A portable dust extractor stands loose in an open well in a robot's cabinet. This piece closes the well's right and front sides; a matching piece closes the others.

Seen from the well's centre and the underside of its floor sheet:

- Clear inside: 315 mm front to back, 200 mm across.
- The floor sheet is 1.5 mm thick, and the underside of the well's rim is 283.5 mm up.
- The extractor's 40 mm hose leaves forward, 23 mm right of centre and 119.5 mm up, and rises at once.
- A rubber trim on the hose opening takes 3 mm all round, stands 2 mm into the well and needs corners of 15 mm.
- The extractor, 305 × 190 mm, is lifted out daily and knocks the walls.
- Dust and splashes; 150 a year.

Two sides with one bend between them make the corner without a weld, and an L-shaped piece stands up by itself while it is tacked to rim and floor. It is 1.5 mm DC01, laser-cut and bent, 283.5 mm high. The legs are 316.5 and 201.5 mm long, so each end meets the opposite piece at a corner. The extractor keeps 5 mm of play to the sheet on every side, and 3 mm to the trim at the hose opening.

The hose opening is 60 × 100 mm. Inside the trim 54 mm remains, which gives the 40 mm hose 7 mm a side. It runs from 85 to 185 mm above the floor's underside, so most of the spare height lies above the hose, where it rises. Below the hose about 11 mm stays free, enough to keep it off the edge when the extractor is set down.

The model, in CadQuery:

```python
"""Well wall. Two sides of the well: the hose leaves through the front pair, built here, and the rear pair carries the extractor's socket.

From the well's centre x points forward and y to the left; the underside of the floor sheet lies at z = 1000.
WELL and HOSE_SLOT count from the robot's own origin.
"""

import cadquery as cq

SKIN = 1.5
BEND = 1.5
SIDE_TOP = 1285
WELL = (-410, -95, -335, -135)
WELL_Z = 1000
HOSE_SLOT = (-288, -228, 1085, 1185)  # the dust hose's way out of the well and the side cabinet
WAY_R = 15
VACUUM_AT = (sum(WELL[:2]) / 2, sum(WELL[2:]) / 2)

x, y = (WELL[1] - WELL[0]) / 2 + SKIN, (WELL[3] - WELL[2]) / 2 + SKIN
height = SIDE_TOP - SKIN - WELL_Z

part = (
    cq.Workplane("XY", origin=(0, 0, WELL_Z))
    .polyline([
        (SKIN - x, -y),
        (x, -y),
        (x, y - SKIN),
        (x - SKIN, y - SKIN),
        (x - SKIN, SKIN - y),
        (SKIN - x, SKIN - y),
    ])
    .close()
    .extrude(height)
)

# The bend, outside and inside
part = part.edges("|Z and >X and <Y").fillet(BEND + SKIN)
part = part.edges(
    cq.selectors.NearestToPointSelector((x - SKIN, SKIN - y, WELL_Z + height / 2))
).fillet(BEND)

y0, y1, z0, z1 = HOSE_SLOT
hose_way = (
    cq.Workplane("YZ", origin=(x - 3, (y0 + y1) / 2 - VACUUM_AT[1], (z0 + z1) / 2))
    .rect(y1 - y0, z1 - z0)
    .extrude(5)
    .edges("|X")
    .fillet(WAY_R)
)

result = part.cut(hose_way)
```
